A cover plate shields the outside of each track on a firefighting robot. Three supports, reaching out through the loop of the track, hold it.

Requirements for one support:
- Datum: the outer face of the track frame, a 12 mm plate of weldable steel with a 16 mm hole for each support. Only the frame's rear face is free for a weld, and it is afterwards bolted flat against the hull.
- The cover's inner face lies 175 mm out. It has an 11 mm hole there, and a cap with an M10 stud that reaches 16 mm past that face.
- The cover with its rim, rib and caps weighs about 6 kg. Shocks reach 5 g in any direction, shared by three supports.
- Wheels, dampers, belt and the cover's rib leave a clear space of 28 mm diameter along its length.
- Mud, water and grit.
- 600 a year.

At 5 g the cover weighs 6 × 9.81 × 5 = 294 N, so each support sees about 100 N at its end, or 17 N m at the frame.

A plain round bar of S355 does this. It welds to the frame and needs only facing, a spigot and a thread, all on one lathe. The bar is 22 mm thick and 175 mm long between the frame and the cover.

The weakest place is the spigot, 15.8 mm thick, which stands 7 mm deep in the frame's hole. There 17 N m makes 44 MPa. As it ends 5 mm short of the frame's rear face, the hole behind it is left for a plug weld, which is ground flush so that the frame lies flat on the hull. The shoulder of the 22 mm bar sits on the frame's outer face and sets the length and squareness without a jig stop.

The outer end is tapped M10, 20 mm deep, so the cap's 16 mm of stud never reaches the bottom and the cover is always clamped. The post is welded in bare, as paint on the spigot would make the weld porous, and is then painted together with the frame, with the thread masked.

CAD program (CadQuery, mm):

```python
"""Plate post."""

import cadquery as cq

COARSE = {3: 0.5, 4: 0.7, 5: 0.8, 6: 1, 8: 1.25, 10: 1.5, 12: 1.75, 16: 2}  # thread pitches
SPIGOT = 7  # length of the spigots that are plug welded into plate
HULL_X = 174
FRAME_T = 12
FRAME_X = HULL_X + FRAME_T
PLATE_X = 361


def tap(body, d, depth):
    """Blind tapped holes, drilled three pitches deeper."""
    drill = round(d - COARSE[d] + 0.01, 1)
    body = body.faces(">Z").workplane(origin=(0, 0, 0)).hole(d, depth)
    return body.faces(">Z").workplane(origin=(0, 0, 0)).hole(drill, depth + 3 * COARSE[d])


def spigot(d):
    """The round under z = 0 that stands in a plate's hole."""
    return cq.Workplane("XY").circle((d - 0.2) / 2).extrude(-SPIGOT).faces("<Z").edges().chamfer(0.5)


high = PLATE_X - FRAME_X
post = (
    cq.Workplane("XY")
    .circle(22 / 2)
    .extrude(high)
    .faces("<Z or >Z")
    .edges()
    .chamfer(0.5)
    .union(spigot(16))
)
post = tap(post, 10, 20)

result = post
```
